This elbow housing links a robot's lower arm to its forearm unit. Origin: on the forearm's axis, above the elbow axis (z −115). x points forward, y left, z up; in mm.

- Elbow reducer, from the right: seat y −140, pilot 130, sixteen M6 on 156; peak 1,030 N m.
- Its motor, from the left: face y −78, spigot 95, four M6 on 115, 190 long.
- Forearm unit: face x 135; M10 at y ±90, z −50 and 70; 8 mm dowels at y ±90, z 10. Its gear case, 150 × 192, enters through that face; its motors reach x −92.
- Cable plate: x 107; M5 at y −66 and 56, z −198 and −150.
- A lid closes the left side at y 104. It is hollow to y 171 and takes the end of the elbow motor.
- Travel −180° to +75°. About 3° beyond, rubber stops on the lower arm, at y −150 and 95 from the elbow axis, push with 26 kN.
- Coolant, IP67. Low mass matters.
- 1,500 a year.

Four motors go into one closed box that the shoulder has to lift, so the housing is a sand casting in aluminium A356 with walls of about 7 mm. Only the faces that take screws are thicker: 29 mm at the front, for the M10 threads, 20 mm behind the cable plate, 24 mm at the rim under the lid, and the reducer's boss on the right. One core forms the room. The left side is open, which supports the core and lets the elbow motor in.

Reducer pilot and motor spigot are bored from the right in one set-up, through one thick boss, so that the motor's gear runs true in the reducer. Each of the sixteen screws takes 1,030 / (16 × 0.078) = 825 N.

The stop blow would bend a 7 mm wall. A cast block on the right side meets the rubber, and a web that stands 23 mm out of the wall leads the force from it into the reducer's boss. Local yielding at the fillets is accepted in a full-speed crash, and remains to be tested.

The front has a window of 156 × 196 mm for the gear case, inside the milled face for the forearm unit.

CAD program (build123d, mm):

```python
"""Arm housing."""

import math
from functools import cache
from typing import NamedTuple
from build123d import *

ELBOW_RISE = 115
ELBOW = (0, -ELBOW_RISE)
STOCK = 3  # machining stock on castings
DRAFT = 1.5
LEAD_IN = 0.5
O_RING_LEAD_IN = (1.6, 30)  # depth and angle of the mouth of a bore that an O-ring enters
PITCH = {3: 0.5, 4: 0.7, 5: 0.8, 6: 1, 8: 1.25, 10: 1.5, 12: 1.75, 16: 2, 20: 1.5, 32: 1.5, 36: 1.5}
COUNTERBORE = {3: 6.5, 4: 8, 5: 10, 6: 11, 8: 15, 10: 18, 12: 20, 16: 36}
DRILL_POINT = 140
GASKET_GAP = 0.8


def spot(way, level, at=(0, 0)):
    return Vector({"X": (level, *at), "Y": (at[0], level, at[1]), "Z": (*at, level)}[way[-1]])


def sign(way):
    return 1 if way[0] == "+" else -1


def facing(way, level=0, at=(0, 0)):
    return Plane(spot(way, level, at), x_dir=(0, 1, 0) if way[1] == "X" else (1, 0, 0), z_dir=spot(way, sign(way)))


def polar(radius, angle, at=(0, 0)):
    return at[0] + radius * math.cos(math.radians(angle)), at[1] + radius * math.sin(math.radians(angle))


def circle_of(count, pcd, start=0, at=(0, 0), step=None):
    return [polar(pcd / 2, start + k * (step or 360 / count), at) for k in range(count)]


def disc(radius, at=(0, 0)):
    return [(*at, radius)]


def oblong(u0, u1, v0, v1, r):
    return [(u0 + r, v0 + r, r), (u1 - r, v0 + r, r), (u1 - r, v1 - r, r), (u0 + r, v1 - r, r)]


def outline(corners):
    if len(corners) == 1:
        return Wire([Edge.make_circle(corners[0][2], Plane((*corners[0][:2], 0)))])
    pairs = list(zip(corners, corners[1:] + corners[:1]))
    normals = [math.degrees(math.atan2(b[1] - a[1], b[0] - a[0]) - math.acos((a[2] - b[2]) / math.dist(a[:2], b[:2]))) for a, b in pairs]
    edges = []
    for k, (a, b) in enumerate(pairs):
        sweep = (normals[k] - normals[k - 1]) % 360 - (360 if a[2] < 0 else 0)
        edges.append(Edge.make_three_point_arc(*(polar(a[2], normals[k - 1] + sweep * part, a) for part in (0, 0.5, 1))))
        edges.append(Edge.make_line(polar(a[2], normals[k], a), polar(b[2], normals[k], b)))
    return Wire(edges)


def section(axis, corners, level):
    return Face(facing({"X": "+X", "Y": "-Y", "Z": "+Z"}[axis], level) * outline(corners))


def pad(axis, corners, start, end, draft=0, edge=0, mode=Mode.ADD):
    """An outline extruded from start to end, narrowing by the draft, its far edge rounded."""
    way = ("+" if end > start else "-") + axis
    if way in ("-X", "+Y", "-Z"):
        corners = [(u, -v, r) for u, v, r in reversed(corners)]
    solid = extrude(Face(outline(corners)), abs(end - start), dir=(0, 0, 1), taper=draft, mode=Mode.PRIVATE).solid()
    if edge:
        solid = solid.fillet(edge, solid.edges().group_by(Axis.Z)[-1])
    return add(facing(way, start) * solid, mode=mode)


def blend(axis, rows, ruled=True, mode=Mode.ADD):
    """A loft through outlines, each given as (level, corners)."""
    return loft([section(axis, corners, level) for level, corners in rows], ruled=ruled, mode=mode)


def half_section(points):
    """A face from (radius, level) points; a third number rounds that corner."""
    face = Face(Wire.make_polygon([(p[0], p[1]) for p in points]))
    for p in points:
        if len(p) > 2:
            face = face.fillet_2d(p[2], [face.vertices().sort_by_distance((p[0], p[1], 0))[0]])
    return face


def spin(axis, points, at=(0, 0), mode=Mode.ADD):
    """A half section revolved about a line along the axis."""
    frame = facing("+" + axis, 0, at)
    sketch = frame * (Rot(0, 0, 37) * (Plane.XZ * half_section(points)))
    return revolve(sketch, Axis(frame.origin, frame.z_dir), mode=mode)


def soften(radius, pick):
    """Blends the edges of the part in hand that pick accepts."""
    fillet([e for e in edges() if pick(e)], radius)


def blend_in(radius):
    """The cast fillet where the last feature meets the rest."""
    fillet(edges(Select.NEW), radius)


class Flat(NamedTuple):
    """A milled floor at a level, with all that stands up to a height above it taken away."""
    way: str
    level: float
    corners: list
    height: float = 2 * STOCK
    free: bool = False  # nothing round it stands higher


class Seat(NamedTuple):
    """A stepped bore from a level: (diameter, depth, and the name of a fit) in turn. The mouth has a lead-in."""
    way: str
    level: float
    at: tuple
    steps: list
    height: float = 0
    o_ring: bool = False

    @property
    def mouth(self):
        return O_RING_LEAD_IN if self.o_ring else (LEAD_IN, 45)


class Holes(NamedTuple):
    """Holes from a level: drilled, reamed or tapped, under a counterbore (diameter, height above that level)."""
    way: str
    level: float
    points: list
    kind: str
    d: float
    depth: float
    through: bool = False
    sink: tuple = None


def tapped(way, level, points, size, depth, through=False, sunk=0):
    return Holes(way, level, points, "tap", size, depth, through, (COUNTERBORE[size] + 4, sunk) if sunk else None)


def dowel_seats(way, level, points, d, through=0):
    """A reamed hole for the first of two dowels, and a short slot toward it for the second."""
    first, second, depth = Vector(points[0]), Vector(points[1]), d + 3
    ends = [second + (first - second).normalized() * play for play in (-0.5, 0.5)]
    return [Holes(way, level, points[:1], "ream", d, through or depth, through > 0), Flat(way, level - sign(way) * depth, [(p.X, p.Y, d / 2 + 0.01) for p in ends], depth)]


def zero_mark(way, level, at):
    """One of the two dimples that line up at an axis's home position."""
    return Holes(way, level, [at], "drill", 2.5, 1.5)


def drilled_depth(h):
    return h.depth + (0 if h.through else {"tap": 2.5 * PITCH.get(h.d, 0), "ream": 1.5, "drill": 0}[h.kind])


def drill_size(h):
    return {"tap": round(h.d - PITCH.get(h.d, 0) + 0.01, 1), "ream": round(h.d - 0.2, 1), "drill": h.d}[h.kind]


def cutter(feature):
    """What a feature takes away, as solids."""
    f = feature
    if isinstance(f, Flat):
        return [Solid.extrude(section(f.way[1], f.corners, f.level), spot(f.way, sign(f.way) * f.height))]
    if isinstance(f, Seat):
        top, angle = f.mouth
        r = f.steps[0][0] / 2 + top * math.tan(math.radians(angle))
        points = [(0, f.height), *([(r, f.height)] if f.height else []), (r, 0)]
        for d, depth, *_ in f.steps:
            points, top = points + [(d / 2, -top), (d / 2, -depth)], depth
        points, places = points + [(0, -top)], [f.at]
    else:
        core, deep = drill_size(f) / 2, drilled_depth(f)
        points = [(0, f.sink[1]), (f.sink[0] / 2, f.sink[1]), (f.sink[0] / 2, 0)] if f.sink else [(0, 0)]
        points += [(f.d / 2 + 0.3, 0), (f.d / 2, -0.3)] if f.kind == "ream" else [(f.d / 2, 0)]
        points += [(f.d / 2, -f.depth)] + ([(core, -f.depth), (core, -deep)] if deep > f.depth else [])
        points, places = points + [(0, -deep - (0 if f.through else core / math.tan(math.radians(DRILL_POINT / 2))))], f.points
    tool = Solid.revolve(Plane.XZ * half_section(points), 360, Axis.Z)
    return [facing(f.way, f.level, p) * (Rot(0, 0, 23) * tool) for p in places]


def machine(*features, frame=Pos()):
    for feature in features:
        add([frame * solid for solid in cutter(feature)], mode=Mode.SUBTRACT)


class Motor(NamedTuple):
    flange: float
    body: float
    length: float
    spigot: float
    pcd: float
    screw: int
    plate: float
    shaft: float
    shaft_length: float
    rotor: float
    seal: float  # the seat in the spigot for a DIN 3760 shaft seal, which keeps the gear oil from winding and brake
    play: float = 0  # of the spigot in its bore, where the motor is shifted to set its mesh

    @property
    def bore(self):
        return self.spigot + self.play


ELBOW_MOTOR = Motor(100, 92, 190, 95, 115, 6, 12, 19, 45, 50, 32)


class Reducer(NamedTuple):
    """A two-stage cycloidal reducer along z."""
    output: float
    output_pcd: float
    output_angles: list
    output_screw: int
    case: float
    case_pcd: float
    case_count: int
    case_screw: int
    front: float  # where the case begins
    flange: tuple  # from, to
    pilot: float
    back: float


REDUCER_3 = Reducer(128, 108, [*range(-10, 191, 25), 255, 285], 8, 172, 156, 16, 6, 5, (5, 32), 130, 62)
OUTPUT_3 = -172
SEAT_3 = OUTPUT_3 + REDUCER_3.flange[1]


def case_points(r, at=(0, 0)):
    return circle_of(r.case_count, r.case_pcd, 180 / r.case_count, at)


def motor_points(m, at=(0, 0)):
    return circle_of(4, m.pcd, 45, at)


HOUSING_FRONT, HOUSING_RIGHT, HOUSING_LEFT, HOUSING_WALL = 135, -105, 104, 7
ENTRY_FACE, MOTOR_3_FACE = 107, -78
BROW = 7  # the radius of the top front edge, which leaves the neck (the forearm unit's flanged casting) its sealing face over the window
NECK_SCREWS = [(y, z) for y in (-90, 90) for z in (-50, 70)]
NECK_DOWELS = [(-90, 10), (90, 10)]
COVER_SCREWS = [(121, 113), (20, 114), (-94, 111), (-118, 0), (-86, -126), (0, -202), (92, -199), (121, -84)]
SIDE_BOSSES, SIDE_BOSS_TOP = [(-72, 10), (-72, 88), (100, 88)], -112
ENTRY_SCREWS = [(y, z) for y in (-66, 56) for z in (-198, -150)]
ENTRY_WINDOW = oblong(-56, 44, -192, -156, 12)
HOUSING_EARTH = tapped("+X", HOUSING_FRONT, [(72, -104)], 5, 14)  # on the milled face beside the neck, which is left bare
AXIS_3_PORTS = {"front": tapped("+X", 88, [(-97, -131)], 8, 10, sunk=26), "back": tapped("-X", -88, [(-97, -115)], 8, 10, sunk=16)}  # to fill and to drain
AXIS_3_WAYS = {name: Holes(port.way, port.level, port.points, "drill", 6, 48, True) for name, port in AXIS_3_PORTS.items()}
ELBOW_STOP = [(91.5, -44, 6), (120, -50, 7), (112, -31, -6), (120, -13, 6), (93, -13, 6)]  # its underside and its back meet the dampers
STOP_WEB, STOP_WEB_TOP = [(46, -54, 6), (66, -74, 6), (100, -44, 6), (94, -28, 6)], -128  # it leads a blow on the stop into the reducer's boss, past the thin wall
HOUSING_CUTS = {
    "left": [Flat("+Y", HOUSING_LEFT, oblong(-140, 150, -222, 135, 10), free=True), tapped("+Y", HOUSING_LEFT, COVER_SCREWS, 6, 14)],
    "right": [Flat("-Y", SEAT_3, disc(96, ELBOW), 4), Seat("-Y", SEAT_3, ELBOW, [(REDUCER_3.pilot, 32, "H7"), (ELBOW_MOTOR.spigot, 63, "H7")], o_ring=True), tapped("-Y", SEAT_3, case_points(REDUCER_3, ELBOW), 6, 17),
              tapped("-Y", SEAT_3 + 32, motor_points(ELBOW_MOTOR, ELBOW), 6, 30, True), tapped("-Y", -110, SIDE_BOSSES, 8, 12, sunk=3),
              Flat("+Y", MOTOR_3_FACE, disc(75, ELBOW), 6), Seat("+Y", MOTOR_3_FACE, ELBOW, [(ELBOW_MOTOR.spigot, 2)], o_ring=True)],
    "front": [Flat("+X", HOUSING_FRONT, oblong(-108, 110, -125, 135, 10), 8, True), tapped("+X", HOUSING_FRONT, NECK_SCREWS, 10, 22), *dowel_seats("+X", HOUSING_FRONT, NECK_DOWELS, 8), HOUSING_EARTH],
    "cable entry": [Flat("+X", ENTRY_FACE - GASKET_GAP, oblong(-100, 76, -228, -138, 11), 9), Flat("+X", ENTRY_FACE - 24, ENTRY_WINDOW, 25), tapped("+X", ENTRY_FACE - GASKET_GAP, ENTRY_SCREWS, 5, 10),
                    AXIS_3_PORTS["front"], AXIS_3_WAYS["front"], zero_mark("+X", 90.4, (-134, ELBOW[1]))],
    "back": [AXIS_3_PORTS["back"], AXIS_3_WAYS["back"]],
}


def housing_outline(inset=0, front=HOUSING_FRONT + 5.8, entry=ENTRY_FACE + 6, top=0, low=0, brow=12):
    """The side view: a flat top, a rounded back, the bulge round the elbow, and two faces in front."""
    r = 12
    return [(front - brow, 128 - brow - inset - top, brow), (-84 + top / 3, 100 - top, 28 - min(inset, 22)), (-10, 0, 123 - inset - top / 3), (*ELBOW, 101 - inset - low),
            (entry - r, -216 + r + inset + low, r), (entry + 6, -126 + inset, -6), (front - r, -120 + r + inset, r)]


@cache
def housing_skin():
    with BuildPart() as p:
        blend("Y", [(HOUSING_RIGHT, housing_outline(4, 136.8, 88, 20, 8, BROW)), (-84, housing_outline(3.5, 137.4, 109.5, brow=BROW)), (HOUSING_LEFT + STOCK, housing_outline(brow=BROW))])
        soften(6, lambda e: abs(e.center().Y - HOUSING_RIGHT) < 0.01)
        spin("Y", [(0, SEAT_3 - STOCK), (90, SEAT_3 - STOCK), (92, -84), (0, -84)], ELBOW)
        blend_in(4)
        for at in SIDE_BOSSES:
            pad("Y", disc(13, at), HOUSING_RIGHT + 4, SIDE_BOSS_TOP, 8)
            blend_in(3)
        pad("Y", ELBOW_STOP, HOUSING_RIGHT + 2, -160, DRAFT, 2)
        blend_in(5)
        pad("Y", STOP_WEB, HOUSING_RIGHT + 2, STOP_WEB_TOP, 3, 2)
        blend_in(4)
        pad("Y", [(100, -8, 12), (120, -2, 10)], HOUSING_RIGHT + 2, -126, 3, 3)
    return p.part


@cache
def housing_room():
    with BuildPart() as p:
        blend("Y", [(HOUSING_RIGHT + HOUSING_WALL, housing_outline(11, 104, 76, 18, 8)), (-80, housing_outline(10.5, 106, 86)), (84, housing_outline(HOUSING_WALL + 0.5, 106, 86))])
        pad("Y", disc(72, ELBOW), -110, MOTOR_3_FACE + STOCK, 4, mode=Mode.SUBTRACT)
        for at in SIDE_BOSSES:
            pad("Y", disc(12, at), -106, -88, 5, mode=Mode.SUBTRACT)
        for port in AXIS_3_PORTS.values():
            pad("X", disc(13, port.points[0]), sign(port.way) * 110, sign(port.way) * 60, mode=Mode.SUBTRACT)
        pad("Y", housing_outline(24, 102, 80), 80, HOUSING_LEFT + 10)
        spin("Y", [(0, -150), (62, -150), (62, -111), (44, -111), (44, -60), (0, -60)], ELBOW)
        pad("X", oblong(-78, 78, -78, 118, 14), 50, 150)
    return p.part


with BuildPart() as p:
    add(housing_skin())
    add(housing_room(), mode=Mode.SUBTRACT)
    for cuts in HOUSING_CUTS.values():
        machine(*cuts)

result = p.part
```
